- Closes the back of a small joint motor and carries its driver board.
- Datum: the motor housing's end face, z = 0; the cap lies below it. The housing is 64 mm in diameter, with M2.5 threads 6.5 deep at x = ±29, y = 0.
- The board is 50 mm across and 1.6 thick, with its upper face at z = 0 and holes of 2.7 at x = ±21.5, y = 0.
- Under the board, two sockets 15 wide and 5.2 high sit at x = ±8. Their mouths are at y = −28 and face outward; plugs must get in, and the tallest reach 6.6 below the board's underside.
- A plastic liner, 34.6 wide with 1.3 mm walls, stands round the plugs out to the rim.
- Motor pins reach z = −4.5.
- In the tightest joint a cable passes 12 mm below z = 0.
- Indoors; 320 a year.

Depth is scarce, as a cable passes 12 mm behind the motor. The cap is 9 mm deep: the board takes 1.6, the space under it 6 and the floor 1.4. The sockets need 5.2 of those 6 mm, and the motor's pins end 3.1 mm above the floor.

It is turned from 7075-T6 and then pocketed on the mill. Two posts carry the board 1.6 mm below the rim. They grow out of the wall, so they are not slender pegs, and are tapped M2.5.

A slot 35 mm wide takes the liner. The floor is open across 32 mm there, because the tallest plugs need 6.6 mm under the board, 0.6 more than the floor would leave. Plugs can thus be reached from behind as well as from the side.

The cap's own screws pass through the 6 mm rim. Their heads sit 6.5 mm below the housing, so an M2.5 × 12 screw gets 5.5 mm of thread. The head seats open outward, because the rim is too narrow to enclose them.

CAD program (build123d, mm):

```python
"""Small rear cap. It is drawn from the housing's end face, z = 0; the levels in Actuator count from the case's seat instead."""

import math
from dataclasses import dataclass
from build123d import *

CLEARANCE_HOLE = {2.5: 2.9, 3: 3.4, 4: 4.5, 5: 5.5, 6: 6.6, 8: 9}  # ISO 273, medium
COUNTERBORE = {2.5: 5.2, 3: 6.2, 4: 7.8, 5: 9.5, 6: 11}
PITCH = {2.5: 0.45, 3: 0.5, 4: 0.7, 5: 0.8, 6: 1, 8: 1.25}
LEAD_IN = 0.4
RELIEF = 0.2  # keeps the second of two faces from bearing


@dataclass(frozen=True)
class Actuator:
    """A cycloidal actuator along z. Its case seats on z = 0, its output looks up, its motor lies below."""

    name: str
    case: float  # outside diameter
    count: int  # screws in the case's circle and in the output's
    case_circle: float
    case_screw: tuple  # thread, length; class 12.9
    case_dowel: tuple  # diameter, length
    out_circle: float
    out_screw: float
    stator: tuple  # bore, outside, stack
    winding: float  # how far the end turns stand out
    main_bearing: tuple  # bore, outside, width
    cam_bearing: tuple  # its caged rollers run on the eccentric and in the disc
    crank_bearing: tuple
    roller_circle: float
    roller: float
    throw: float  # of the eccentrics
    pin_circle: float
    pin: float  # the carrier's pins
    sleeve: float  # turns on each pin, and rolls in the discs' windows
    boss: tuple  # diameter and top of the carrier's pilot for the flange
    mount: float  # thickness of the link's ring
    board: float  # diameter of the driver
    socket_mouth: float  # from the axis to the mouths of the driver's sockets
    terminal: float  # the stator's three phase pins
    motor: tuple  # rated and peak torque
    peak: float  # at the output; the driver's current limit sets it
    speed: float
    pilot: float = 3  # the main bearing stands so far out of the case, and centres it
    pinch: float = RELIEF  # the case stops so far short of the link
    root: float = 0.4  # radius at the foot of the carrier's lip, under the corner of the main bearing
    cap: float = 9  # height of the rear cap
    bay: float = 16  # half the width of its opening for the plugs
    sealed: bool = True  # the main bearing has seals of its own
    variant: str = ""
    own: tuple = ()  # the pieces in which a variant differs

    def piece(self, name):
        return f"{self.variant if name in self.own else self.name} {name}"

    @property
    def rated(self):
        return math.floor(self.motor[0] * LOBES * EFFICIENCY)

    @property
    def matched(self):
        """Its bearing seat is faced to suit bearing, roller ring and link, within 0.01."""
        return self.pinch < RELIEF

    @property
    def lip(self):
        """The shoulders under the main bearing."""
        return self.pilot - 0.5

    @property
    def carrier_top(self):
        return self.pilot - 1

    @property
    def pin_window(self):
        return self.sleeve + 2 * self.throw + WINDOW_PLAY

    @property
    def out(self):
        """The face of the output flange."""
        return self.mount + RUNNING_GAP

    @property
    def gear_top(self):
        return self.pilot - self.main_bearing[2] - self.lip

    @property
    def gear_foot(self):
        return self.gear_top - 2 * self.cam_bearing[2] - 4 * DISC_GAP

    @property
    def stack_top(self):
        return self.gear_foot - BULKHEAD - 0.5 - self.winding

    @property
    def stack_foot(self):
        return self.stack_top - self.stator[2]

    @property
    def housing_foot(self):
        return self.stack_foot - self.winding - 2.5

    @property
    def back(self):
        return self.housing_foot - self.cap

    @property
    def flange(self):
        """Diameter of the shoulders at the main bearing's inner ring."""
        return self.main_bearing[0] + round((self.main_bearing[1] - self.main_bearing[0]) / 4)

    @property
    def window(self):
        """Bore of the lips at the main bearing's outer ring."""
        return self.main_bearing[1] - 4

    @property
    def ring(self):
        """Outside diameter of the link's ring."""
        return self.case + 5

    @property
    def hub_seat(self):
        return self.crank_bearing[0] - 1

    @property
    def crank_collar(self):
        """Between the eccentrics; it centres the shim."""
        return math.ceil(self.cam_bearing[0] + 2 * self.throw) + 0.8

    @property
    def board_circle(self):
        return self.board - 7

    @property
    def winding_circle(self):
        return (self.stator[0] + self.stator[1]) / 2 - 1

    @property
    def phase_pins(self):
        """Where the winding's three pins enter the driver, as the driver sees them."""
        columns = [14 * k - 3.5 if self.board > 60 else 10 * k - 2.8 for k in (-1, 0, 1)]
        return [(x, math.sqrt(self.winding_circle**2 / 4 - x**2)) for x in columns]

    @property
    def probe_pins(self):
        """The thermistor's two pins."""
        x, y = polar(self.winding_circle / 2, PROBE_ANGLE)
        return [(x, y + way * PROBE_PITCH / 2) for way in (-1, 1)]

    @property
    def terminals(self):
        return (self.phase_pins, self.terminal), (self.probe_pins, PROBE_PIN)


ROLLERS = 30
LOBES = ROLLERS - 1  # the ratio
EFFICIENCY = 0.85  # with the gear room a third full of EP grease, NLGI 1
WINDOW_PLAY = 0.01
BULKHEAD = 3
DISC_GAP = 0.5
RUNNING_GAP = 1.5
CAP_FLOOR, CAP_SCREW, CAP_GRIP, GATE_WALL = 1.4, 2.5, 6.5, 1.3
PROBE_PIN, PROBE_PITCH, PROBE_ANGLE = 0.6, 2.5, 157
BOARD = 1.6
LARGE = Actuator(
    "Large", case=120, count=6, case_circle=112, case_screw=(4, 35), case_dowel=(4, 32), out_circle=56, out_screw=6,
    stator=(76, 104, 18), winding=4, main_bearing=(80, 96, 8), cam_bearing=(25, 37, 7), crank_bearing=(17, 35, 10),
    roller_circle=92, roller=6, throw=1, pin_circle=62, pin=10, sleeve=13, boss=(42, 7), mount=8.5,
    board=100, socket_mouth=36, terminal=2, motor=(3.4, 9.4), peak=160, speed=540, pinch=0.02, cap=12, bay=33,
)
SMALL = Actuator(
    "Small", case=64, count=4, case_circle=58, case_screw=(2.5, 25), case_dowel=(2.5, 24), out_circle=31.5, out_screw=5,
    stator=(34, 52, 12), winding=2.5, main_bearing=(40, 51, 5), cam_bearing=(13, 18, 4), crank_bearing=(10, 19, 5),
    roller_circle=45, roller=3, throw=0.5, pin_circle=30, pin=5, sleeve=7, boss=(20, 5), mount=5.5,
    board=50, socket_mouth=28, terminal=1, motor=(0.47, 1.4), peak=24, speed=720, root=0.2, sealed=False,
)


def polar(radius, degrees):
    return radius * math.cos(math.radians(degrees)), radius * math.sin(math.radians(degrees))


def belt_angle(a, b):
    """The angle at which a belt, laid anticlockwise, leaves one circle (u, v, radius) and meets the next."""
    return math.degrees(math.atan2(b[1] - a[1], b[0] - a[0]) - math.acos((a[2] - b[2]) / math.dist(a[:2], b[:2])))


BAY_LID_SCREWS = [(-40, -39), (40, -39)]


def bolt_circle(diameter, count, start=0, centre=(0, 0)):
    return [tuple(c + p for c, p in zip(centre, polar(diameter / 2, start + 360 * k / count))) for k in range(count)]


def level(z):
    return Plane.XY.offset(z)


def turned(*points):
    """Half the section of a round piece, from (diameter, z) or (diameter, z, chamfer) points."""
    corners = [Vector(p[0] / 2, p[1]) for p in points]
    outline = []
    for p, before, corner, after in zip(points, corners[-1:] + corners, corners, corners[1:] + corners):
        outline += [corner + (q - corner).normalized() * p[2] for q in (before, after)] if len(p) > 2 else [corner]
    with BuildSketch(Plane.XZ, mode=Mode.PRIVATE) as section:
        Polygon(*outline, align=None)
    return section.sketch


def discs(plane, diameter, places=((0, 0),), bore=0):
    with BuildSketch(plane, mode=Mode.PRIVATE) as sketch:
        with Locations(*places):
            Circle(diameter / 2)
            if bore:
                Circle(bore / 2, mode=Mode.SUBTRACT)
    return sketch.sketch


def outline(plane, points, radius=0):
    """A polygon with its corners rounded."""
    turning = sum(a[0] * b[1] - a[1] * b[0] for a, b in zip(points, [*points[1:], points[0]]))
    with BuildSketch(plane, mode=Mode.PRIVATE) as sketch:
        Polygon(*(points if turning > 0 else reversed(points)), align=None)
        if radius:
            fillet(sketch.vertices(), radius)
    return sketch.sketch


def oblong(plane, u0, u1, v0, v1, radius=0):
    return outline(plane, [(u0, v0), (u1, v0), (u1, v1), (u0, v1)], radius)


def lozenge(plane, *circles):
    """The outline of a belt laid anticlockwise round circles (u, v, radius)."""
    runs = []
    for a, b in zip(circles, circles[1:] + circles[:1]):
        angle = belt_angle(a, b)
        runs.append((angle, *(Vector(c[:2]) + polar(c[2], angle) for c in (a, b))))
    with BuildSketch(plane, mode=Mode.PRIVATE) as sketch:
        with BuildLine():
            for circle, before, run in zip(circles, runs[-1:] + runs, runs):
                middle = Vector(circle[:2]) + polar(circle[2], before[0] + (run[0] - before[0]) % 360 / 2)
                ThreePointArc(before[2], middle, run[1])
                Line(run[1], run[2])
        make_face()
    return sketch.sketch


def cut(sketch, depth, both=False):
    extrude(sketch, amount=depth, both=both, mode=Mode.SUBTRACT)


def drill(plane, places, diameter, depth):
    cut(discs(plane, diameter, places), depth)


def counterbore(plane, places, thread, depth, sunk):
    """Clearance holes for cap screws whose heads lie so far below the plane."""
    drill(plane, places, CLEARANCE_HOLE[thread], depth)
    drill(plane, places, COUNTERBORE[thread], math.copysign(sunk, depth))


def tap(plane, places, thread, depth):
    """Blind threads, with the tap drill's hole three pitches deeper."""
    drill(plane, places, thread, depth)
    drill(plane, places, thread - PITCH[thread], depth + math.copysign(3 * PITCH[thread], depth))


def cap_holes(size):
    return bolt_circle(size.case_circle, 3, 90) if size.count == 6 else bolt_circle(size.case_circle, 2)


def board_holes(size):
    return bolt_circle(size.board_circle, 2)


size = SMALL

top, foot, floor = 0, -size.cap, CAP_FLOOR - size.cap
with BuildPart() as cap:
    revolve(turned((0, foot), (size.case, foot, LEAD_IN), (size.case, top, LEAD_IN), (0, top)))
    with BuildSketch(level(floor)) as pocket:
        Circle(size.stator[1] / 2)
        with Locations(*board_holes(size)):
            Circle(3, mode=Mode.SUBTRACT)
        with Locations(*bolt_circle(size.board_circle + 10, 2)):  # the posts grow out of the rim
            Rectangle(10, 6, mode=Mode.SUBTRACT)
        fillet([v for v in pocket.vertices() if abs(v.X) > size.board_circle / 2 + 1], 3.2)
    extrude(amount=size.cap, mode=Mode.SUBTRACT)
    drill(level(top), [(0, 0)], size.stator[1], -BOARD)
    half, sill = size.bay + GATE_WALL + RELIEF, GATE_WALL + RELIEF if size is LARGE else -3.5
    cut(oblong(level(floor), -half, half, -size.case, -10), size.cap)
    cut(oblong(level(foot), -size.bay, size.bay, -size.case, -size.socket_mouth - sill, 3.5), CAP_FLOOR)
    drill(level(foot), board_holes(size), CAP_SCREW, size.cap)
    counterbore(level(foot), cap_holes(size), CAP_SCREW, size.cap, size.cap - CAP_GRIP)
    if size is LARGE:
        tap(level(foot), BAY_LID_SCREWS, 3, 6)
    for place in cap_holes(size):  # the heads' seats open outward
        cut(lozenge(level(foot), (*place, COUNTERBORE[CAP_SCREW] / 2), (1.2 * place[0], 1.2 * place[1], COUNTERBORE[CAP_SCREW] / 2)), size.cap - CAP_GRIP)

result = cap.part
```
